- Closes the main brush's housing from below. The user takes it off by hand to clear hair.
- Datum: brush axis, 19.5 mm above the floor; x from the robot's centre plane.
- Housing: x −90 to 73.3, side walls 22.8 mm from the axis, lower edge 13 mm below it; from 16 mm ahead of the axis this edge slants up, to 9 mm below the axis at the front wall's face. Ledges 1 mm wide and 12 mm long on both walls, at x −56 and 40, tops level with the axis.
- Gear case beside it, to x 90, foot 15.1 mm below the axis.
- Brush: Ø39 mm, x −84 to 68.5, must reach the floor.
- Bearing cap, 13 mm square, at x −90: must not drop.
- Rubber lip, 146.5 × 1.5 mm, to be held 19.7 mm behind the axis.
- Robot's underside: 7.5 mm below the axis; its opening starts 30 mm ahead.
- Thresholds up to 15 mm come from ahead and must lift the head.
- 300,000 a year.

A plate with an opening of 153.5 × 31.5 mm lets the brush reach the floor. It is 2.3 mm thick, and its underside runs 4.2 mm above the floor.

In front it rises as a ramp, 6 mm over 10 mm, and its last 3 mm turn up by another 4.8 mm, so that its underside ends 15 mm above the floor. The ramp spans x ±90, so it also shields the gear case, and a threshold up to 15 mm pushes the head up rather than catching it. A straight ramp to the height of the robot's underside, 12 mm, would catch on a square step of 15 mm: the robot's nose climbs it, but the brush still lies on the floor, and the ramp's front edge would meet the step 13 mm up. The upturn brings that edge to 13 + 3 = 16 mm, so the step's corner meets the slope below it. At 58 degrees this slope slides up the corner while friction stays below about 0.5, which is more than plastic has on wood or stone.

Four latches hold the guard. Each hooks 0.5 mm over a ledge with a 45-degree face, so a pull frees it without a tool. Bent by 0.5 mm over 12.9 mm, a rear latch with a root 1.6 mm thick strains by 3 × 1.6 × 0.5 / (2 × 12.9²) = 0.7 per cent, which PC-ABS bears repeatedly. The front pair stand in the ramp and are free over only 7.5 mm: shaped like the rear pair, and so 1.5 mm thick there, they would strain by 3 × 1.5 × 0.5 / (2 × 7.5²) = 2.0 per cent, more than the 1.5 or so that PC-ABS bears repeatedly, and might crack in use. They are therefore 1 mm thick above the ramp, which brings them to 3 × 1 × 0.5 / (2 × 7.5²) = 1.3 per cent. The upturn starts ahead of them and leaves them room to bend.

Windows in the plate let the mould reach the hooks, so it needs no slides. A small post holds the bearing cap up. The lip's slot is 1.4 mm wide and pinches the rubber.

The part in FreeCAD (millimetres):

```python
"""Brush guard, as fitted: z runs up from the floor, the robot faces -y, and the brush's axis lies at y -30, z 19.5."""

import math
import FreeCAD as App
import Part
from FreeCAD import Vector

DRAFT, SHUT_OFF = 0.6, 3.5  # of walls; of edges along which the mould's halves shut on each other
BELLY_Z = 12
ROLLER = (-30, 19.5)
ROLLER_X = (-84, 68.5)
HOUSING_X, TUNNEL_R, HOUSING_WALL, HOUSING_Z = (-90, 73.5), 20.8, 2, 6.5
LATCH_X, LATCH_W, GUARD_Z = (-56, 40), 11.6, 4.2
RAMP_Y, RAMP_X = (-46, -59), 90  # the guard rises to the belly before roller and gear case
UPTURN = (-56, 15)  # from there on the ramp turns up, past the belly to that height, so that its edge doesn't catch on a threshold


def field(xs, ys, start, end, corner=0):
    """A block between two heights; corner rounds its upright edges."""
    block = Part.makeBox(xs[1] - xs[0], ys[1] - ys[0], end - start, Vector(xs[0], ys[0], start))
    if corner:
        block = block.makeFillet(corner, [e for e in block.Edges if e.BoundBox.ZLength > (end - start) / 2])
    return block


def pad(width, height, centre, start, end):
    """A block about its centre in x and y."""
    x, y = centre
    return field((x - width / 2, x + width / 2), (y - height / 2, y + height / 2), start, end)


def outline(points, start, end):
    """A polygon in y and z, drawn toward +x."""
    corners = [Vector(start, y, z) for y, z in points]
    return Part.Face(Part.makePolygon(corners + corners[:1])).extrude(Vector(end - start, 0, 0))


def draw(width, height, centre, start, end, draft=DRAFT):
    """A drafted extrusion."""
    x, y = centre
    lean = (end - start) * math.tan(math.radians(draft))
    wires = []
    for level, inset in ((start, 0), (end, lean)):
        w, h = width / 2 - inset, height / 2 - inset
        corners = [Vector(x + i * w, y + j * h, level) for i, j in ((-1, -1), (1, -1), (1, 1), (-1, 1))]
        wires.append(Part.makePolygon(corners + corners[:1]))
    return Part.makeLoft(wires, True, True)


SIDES = (1, -1)  # rear, front
CAP_SQUARE = 13
LIP_Y, LIP_SIZE = ROLLER[0] + TUNNEL_R - 1.1, (ROLLER_X[1] - ROLLER_X[0] - 6, HOUSING_Z - 0.5, 1.5)


def ramp_z(y):
    """The height of the guard's underside on its ramp."""
    return GUARD_Z + (BELLY_Z - GUARD_Z) * (y - RAMP_Y[0]) / (RAMP_Y[1] - RAMP_Y[0])


def under_ramp(lift):
    """All that lies under the ramp, raised by lift."""
    foot, tip = RAMP_Y[0], RAMP_Y[1] - 2
    return outline([(foot, GUARD_Z + lift), (tip, ramp_z(tip) + lift), (tip, 0), (foot, 0)], -RAMP_X - 2, RAMP_X + 2)


def latches(s, *section):
    """Two tapered tongues on one side of the housing; the section is measured outward from its wall, and up from the floor."""
    y, z = ROLLER
    points = [(y + s * (TUNNEL_R + HOUSING_WALL + out), up) for out, up in section]
    tongues = []
    for x in LATCH_X:
        taper = draw(LATCH_W, 80, (x, y), HOUSING_Z, z + 3, SHUT_OFF)
        tongues.append(outline(points, x - 6, x + 6).common(taper))
    return tongues


LATCH_FOOT, LATCH_THROAT, LATCH_TIP = (1.3, HOUSING_Z), (1.15, ROLLER[1] - 0.1), (0.5, ROLLER[1] + 0.55)  # a ramp of 45 degrees, which lets go at a pull
LATCH_BACKS = ((2.5, 2.9), (2.1, 2.3))  # outer faces at top and root, rear and front; the front pair bend only above the guard's ramp, so they are thinner


def latch_windows(s, top):
    """Through these the mould reaches the hooks."""
    y = ROLLER[0] + s * (TUNNEL_R + HOUSING_WALL + 0.15)
    return [pad(13, 2.3, (x, y), GUARD_Z - 1, top) for x in LATCH_X]


(y, z), (foot, tip), (turn, high) = ROLLER, RAMP_Y, UPTURN
wall, thick = TUNNEL_R + HOUSING_WALL, HOUSING_Z - GUARD_Z

guard = field((HOUSING_X[0], HOUSING_X[1] - 0.3), (foot - 4, y + wall + 4.5), GUARD_Z, HOUSING_Z, 3)
# the chamfer runs all round the lower face
guard = guard.makeChamfer(1.2, [e for e in guard.Edges if e.BoundBox.ZMax < GUARD_Z + 0.1])

parts = []
for s, (top, root) in zip(SIDES, LATCH_BACKS):
    parts += latches(s, LATCH_FOOT, LATCH_THROAT, LATCH_TIP, (LATCH_TIP[0], z + 0.9), (1.5, z + 2.8), (top, z + 2.8), (root, HOUSING_Z))
parts.append(outline([(foot, GUARD_Z), (foot, HOUSING_Z), (turn + 0.5, ramp_z(turn + 0.5) + thick), (tip + 1, high + 1.4), (tip, high + 1.4), (tip, high), (turn, ramp_z(turn))], -RAMP_X, RAMP_X))
guard = guard.multiFuse(parts).removeSplitter()

guard = guard.cut(under_ramp(0))
guard = guard.cut(field((ROLLER_X[0] - 0.5, ROLLER_X[1] + 0.5), (foot + 0.5, y + 16), GUARD_Z, HOUSING_Z, 3))
guard = guard.cut(pad(LIP_SIZE[0] + 0.2, LIP_SIZE[2] - 0.1, (sum(ROLLER_X) / 2, LIP_Y), GUARD_Z, HOUSING_Z))
guard = guard.fuse(draw(2, 10, (HOUSING_X[0] + 1.3, y), HOUSING_Z, z - CAP_SQUARE / 2 - 0.1))  # keeps the bearing cap up
for window in latch_windows(1, HOUSING_Z) + latch_windows(-1, BELLY_Z):
    guard = guard.cut(window)

result = guard.removeSplitter()
Part.show(result)
```
